This part edges two opposite sides of a 1,000 mm square lid on which drones land outdoors. It holds the deck down on its frame and sheds rain.

Heights count from the lid's top face, lengths from the middle of the side.

- The deck is 982 mm square, its surface 1.52 mm down. Five M4 screws pass through it, 22 mm in from the lid's edge, at 208 mm pitch.
- The other two sides have edgings 44 mm wide. Their tabs, 1.52 mm thick, fold round the corners and form the lid's outer face there. They need something behind them to be riveted to, at ±484 mm and 8.5 mm down.
- A drone's leg may slide across it: no step above 3 mm.
- Water must drip clear of the case wall, which stands 20 mm inside the lid's edge.
- Hands grip it. Sun and rain; 100 a year.

What clamps the deck must be thin enough for a drone's leg to ride over, yet turn down at the edge to lead water away. A folded strip does both. I use 1.52 mm 5052, with a 44 mm top to match the neighbouring edgings and a 14 mm lip. Rain leaves the lip about 17 mm outside the case wall.

The corners decide the blank. The top stops 0.2 mm short of the neighbours, 911.6 mm long in all, but the lip runs on to 984 mm and passes behind their tabs. Its outer face is set in by one sheet thickness, so the tabs finish flush with the lid's edge. Each end has one 3.4 mm rivet hole. The lip's extensions start 0.5 mm below the bend, so the fold ends cleanly.

Five 4.5 mm holes leave the screws a little play over a metre of laminate and metal. After laser and brake the edges are broken, for hands and so that the powder coat holds on them.

CAD program (FreeCAD, mm):

```python
"""Side trim. Its lip, at y = 0, runs on under the end trims' tabs."""

import math

import FreeCAD as App
import Part
from FreeCAD import Vector

Y = Vector(0, 1, 0)
SIDES = (-1, 1)
CLEAR = {2: 2.4, 3: 3.4, 4: 4.5, 5: 5.5, 6: 6.6, 10: 11}
RIVET_HOLE = 3.4
LID, LID_TOP, LIP = 1000, 200, 14
TRIM_W, TRIM_T, TRIM_R, TRIM_GAP = 44, 1.52, 1.6, 0.2
TRIM_SCREW_OUT, TRIM_SCREWS = 478, [208 * k for k in range(-2, 3)]
CORNER_RIVET_X, CORNER_RIVET_Z = 484, 191.5


def folded(x, width, lip, t, r):
    """The section at x of a strip t thick, with its lip down at y = 0, bent at r inside."""
    c = r + t  # the bend's centre is at y = c, z = -c

    def bend(radius):
        m = radius * math.sqrt(0.5)
        return Part.Arc(
            Vector(x, c, radius - c), Vector(x, c - m, m - c), Vector(x, c - radius, -c)
        ).toShape()

    def line(a, b):
        return Part.LineSegment(Vector(x, *a), Vector(x, *b)).toShape()

    return Part.Face(Part.Wire([
        line((width, 0), (c, 0)),
        bend(r + t),
        line((0, -c), (0, -lip)),
        line((0, -lip), (t, -lip)),
        line((t, -lip), (t, -c)),
        bend(r),
        line((c, -t), (width, -t)),
        line((width, -t), (width, 0)),
    ]))


top = LID / 2 - TRIM_W - TRIM_GAP
trim = folded(-top, TRIM_W, LIP, TRIM_T, TRIM_R).extrude(Vector(2 * top, 0, 0))
length = 2 * CORNER_RIVET_X + 16
lip = Part.makeBox(length, TRIM_T, LIP - TRIM_T - TRIM_R - 0.5, Vector(-length / 2, 0, -LIP))
trim = trim.fuse(lip).removeSplitter()

holes = [
    Part.makeCylinder(CLEAR[4] / 2, TRIM_T + 2, Vector(x, LID / 2 - TRIM_T - TRIM_SCREW_OUT, -TRIM_T - 1))
    for x in TRIM_SCREWS
]
holes += [
    Part.makeCylinder(RIVET_HOLE / 2, TRIM_T + 2, Vector(s * CORNER_RIVET_X, -1, CORNER_RIVET_Z - LID_TOP), Y)
    for s in SIDES
]

result = trim.cut(holes)
Part.show(result)
```
